- Carries the insulation of a flask heater, and catches what is spilt into it. Live wiring lies below.
- Datum: centre of the insulation's half-sphere, mm; angles anticlockwise from the front, seen from above.
- Insulation: outer radius 91, straight above the centre.
- Hangs on four M4 studs at radius 98.5, at 45°, 135°, 225° and 315°, against Ø9 spacers that end 11.1 above the centre. Load 40 N.
- The housing's inside is at radius 107 there.
- Two ceramic bushes, Ø9.4, pass the wall level with the centre, at 244° and 264°.
- A Ø10 drain tube is welded in at the lowest point. With the tube blocked, the part must still hold a broken flask's litre.
- About 135 °C; must be earthed through its studs. 4,000 a year.

The pan is plainly round, of one thickness, and hidden, so spinning from 1 mm DC01 steel does it with a cheap mandrel at 4,000 a year. The holes are drilled in a jig afterwards. Zinc plating resists spills and, unlike paint, lets toothed washers under the nuts earth the pan.

The bowl takes the insulation's radius, 91 mm, so felt and load are carried all over. The wall goes straight up and turns out over a 3 mm round into a flange. The flange's flat starts at radius 94, just where the spacers do, and ends at 105, 2 mm inside the housing. The stud holes are Ø5, for the scatter of welded studs.

The bushes get Ø10 holes, whose lower edge is 5 mm below the centre. Up to there the pan holds 2/3 × π × 91³ − π × 91² × 5 mm³ = 1.45 L. Felt and heater take some of that, but a litre still fits. The lowest point has a Ø10 hole, in which the drain is welded tight all round.

The part in build123d (millimetres):

```python
"""Support. Earthed pan that carries insulation and flask, and keeps spills from the wiring.
Heights are above the bench: the brief's datum lies on the axis at z = NEST_Z, 179.9. The front is toward -Y."""

from math import sqrt
from build123d import *

SHEET = 1.0
HEIGHT = 198
LIP_DEPTH = 8
FLASK_D = 131
NEST_DEPTH = 77
RIB_H = 1
KNIT = 2
NEST_R = FLASK_D / 2 + 0.5 + RIB_H
NIP = 0.9  # of the lip in the soft brim
BRIM_Z = HEIGHT - LIP_DEPTH + NIP
NEST_Z = BRIM_Z - NEST_DEPTH + NEST_R - RIB_H  # centre of the bowl
CORD_D = 2
BED_R = NEST_R + KNIT + CORD_D
BLANKET, FLANGE_R, FLANGE_ROUND = 20, 105, 3
HANGERS, HANGER_R, HANGER_HOLE, SPACER = (45, 135, 225, 315), 98.5, 5, (9, 6, 6)
DRAIN_D = 10
LEAD_ANGLES = (264, 244)  # the tails; the cut-out's capillary and the screen's earth wire
TUBE_HOLE = 10
COLLAR_D = 15
PAN_R = BED_R + BLANKET
PAN_Z = NEST_Z - PAN_R
CEILING_Z = HEIGHT - SHEET
FLANGE_Z = CEILING_Z - SPACER[1]
CUT = Mode.SUBTRACT
FLIP = Rot(180, 0, 0)


def on_wall(angle, r, z):
    """A place on the round wall: its z points outward, its y up."""
    return Rot(0, 0, angle) * Pos(0, -r, z) * Rot(90, 0, 0)


HANGERS_AT = [Rot(0, 0, a) * Pos(0, -HANGER_R, CEILING_Z) * FLIP for a in HANGERS]
LEADS_AT = [on_wall(a, sqrt(PAN_R**2 - (COLLAR_D / 2) ** 2), NEST_Z) for a in LEAD_ANGLES]
PAN_HOLES = [*((place, TUBE_HOLE) for place in LEADS_AT), *((place * Pos(0, 0, SPACER[1]), HANGER_HOLE) for place in HANGERS_AT)]


def pan_line():
    """The pan's inner face, from its axis to the edge of its flange."""
    with BuildLine(mode=Mode.PRIVATE) as line:
        CenterArc((0, NEST_Z), PAN_R, -90, 90)
        FilletPolyline((PAN_R, NEST_Z), (PAN_R, FLANGE_Z), (FLANGE_R, FLANGE_Z), radius=FLANGE_ROUND)
    return line.wire()


with BuildPart() as support:
    with BuildSketch(Plane.XZ):
        with BuildLine():
            add(pan_line())
            offset(amount=SHEET, side=Side.RIGHT)
        make_face()
    revolve(axis=Axis.Z)
    for place, d in [*PAN_HOLES, (Pos(0, 0, PAN_Z), DRAIN_D)]:
        with Locations(place):
            Cylinder(d / 2, 5, mode=CUT)

result = support.part
```
